Small servos drive three of a robot's joints by toothed belt, and each carries this pulley. All heights are from the servo's flange face.

The shaft is 14 mm across, with its shoulder at 7 and its end at 29. A 5 mm key stands 2 mm proud between 10 and 27. An M4 screw in the shaft's end holds a 45 mm washer against the pulley at 30.

The belt is HTD 5M, 10 mm wide, running from 19 to 29. The driven pulleys have 30 or 40 teeth for ratios of 1.2 and 1.6, and don't guide the belt on both sides, so this one must. The servo's mount reaches up to 8 round a 50 mm hole; its legs stand 29 mm from the axis.

Torque is 1.27 N m rated and 3.8 N m peak, reversing, at up to 6,000 rpm. Make 900 a year.

Ratios of 1.2 and 1.6 to 30 and 40 teeth both call for 25 teeth. That makes the pulley 38.6 mm across its tips. Peak belt pull is 3.8 / 0.0199 = 191 N, so strength is no problem and 6061 keeps the spinning mass low. The key presses its slot with 3.8 / 0.007 = 543 N over about 24 mm², or 23 MPa.

The blank is turned and its grooves are milled: 3.2 mm wide and 2.1 mm deep, with 0.5 mm radii at their mouths to spare the belt. The toothed lane is 12 mm wide, which leaves the belt 1 mm on each side.

A solid 44.6 mm rim guides the inner edge. The 45 mm end washer guides the outer one, so that side stays open for milling. A 24 mm hub reaches back into the mount's hole, to the shaft's shoulder, and gives the key its full length.

The part in CadQuery (millimetres):

```python
"""Motor pulley."""

import math
import cadquery as cq


def polar(r, angle, about=(0, 0)):
    return about[0] + r * math.cos(math.radians(angle)), about[1] + r * math.sin(math.radians(angle))


SHAFT, KEY = 14, 5
SHAFT_SHOULDER = 7

BELT_PITCH = 5
PITCH_LINE = 0.57
MOTOR_TEETH = 25
PULLEY_GROOVE = 3.2
PULLEY_GROOVE_H = 2.1
PULLEY_TIP_R = 0.5
PULLEY_RIM = 2
BELT_LANE = (18, 30)  # from a small servo's flange face
HUB = 24

pitch_r = MOTOR_TEETH * BELT_PITCH / (2 * math.pi)
tip_r = pitch_r - PITCH_LINE
key_depth = SHAFT / 2 + KEY / 2 - 0.2

# Teeth over the lane, a rim on one side of them, and a hub beyond the rim
inner, edge = BELT_LANE
rim, rim_r = inner - PULLEY_RIM, tip_r + 3
bore_r, hub_r = SHAFT / 2, HUB / 2
wheel = (
    cq.Workplane("XZ")
    .moveTo(bore_r + 0.5, edge)
    .lineTo(tip_r - 0.3, edge)
    .lineTo(tip_r, edge - 0.3)
    .lineTo(tip_r, inner)
    .lineTo(rim_r - 0.4, inner)
    .lineTo(rim_r, inner - 0.4)
    .lineTo(rim_r, rim + 0.4)
    .lineTo(rim_r - 0.4, rim)
    .lineTo(hub_r + 0.4, rim)
    .tangentArcPoint((hub_r, rim - 0.4), relative=False)
    .lineTo(hub_r, SHAFT_SHOULDER + 0.5)
    .lineTo(hub_r - 0.5, SHAFT_SHOULDER)
    .lineTo(bore_r + 0.5, SHAFT_SHOULDER)
    .lineTo(bore_r, SHAFT_SHOULDER + 0.5)
    .lineTo(bore_r, edge - 0.5)
    .close()
    .revolve(360, (0, 0, 0), (0, 1, 0))
)

# An HTD 5M groove: its round root, the radius that leads from it to the land on its +Y side,
# and the angle at which that land begins.
root_r = PULLEY_GROOVE / 2
root = (tip_r - PULLEY_GROOVE_H + root_r, 0)
reach = root_r + PULLEY_TIP_R
turn = 180 - math.degrees(
    math.acos((reach**2 + root[0] ** 2 - (tip_r - PULLEY_TIP_R) ** 2) / (2 * reach * root[0]))
)
lip = polar(reach, turn, root)
land = math.degrees(math.atan2(lip[1], lip[0]))
lip_middle = polar(PULLEY_TIP_R, (land + turn - 180) / 2, lip)

groove = (
    cq.Workplane("XY", origin=(0, 0, inner))
    .moveTo(*polar(tip_r + 2, land))
    .lineTo(*polar(tip_r, land))
    .threePointArc(lip_middle, polar(root_r, turn, root))
    .threePointArc((root[0] - root_r, 0), polar(root_r, -turn, root))
    .threePointArc((lip_middle[0], -lip_middle[1]), polar(tip_r, -land))
    .lineTo(*polar(tip_r + 2, -land))
    .close()
    .extrude(edge - inner)
)
for i in range(MOTOR_TEETH):
    wheel = wheel.cut(groove.rotate((0, 0, 0), (0, 0, 1), i * 360 / MOTOR_TEETH))

keyway = (
    cq.Workplane("XY", origin=(0, 0, SHAFT_SHOULDER))
    .center(key_depth / 2, 0)
    .rect(key_depth, KEY)
    .extrude(edge - SHAFT_SHOULDER)
)

result = wheel.cut(keyway)
```
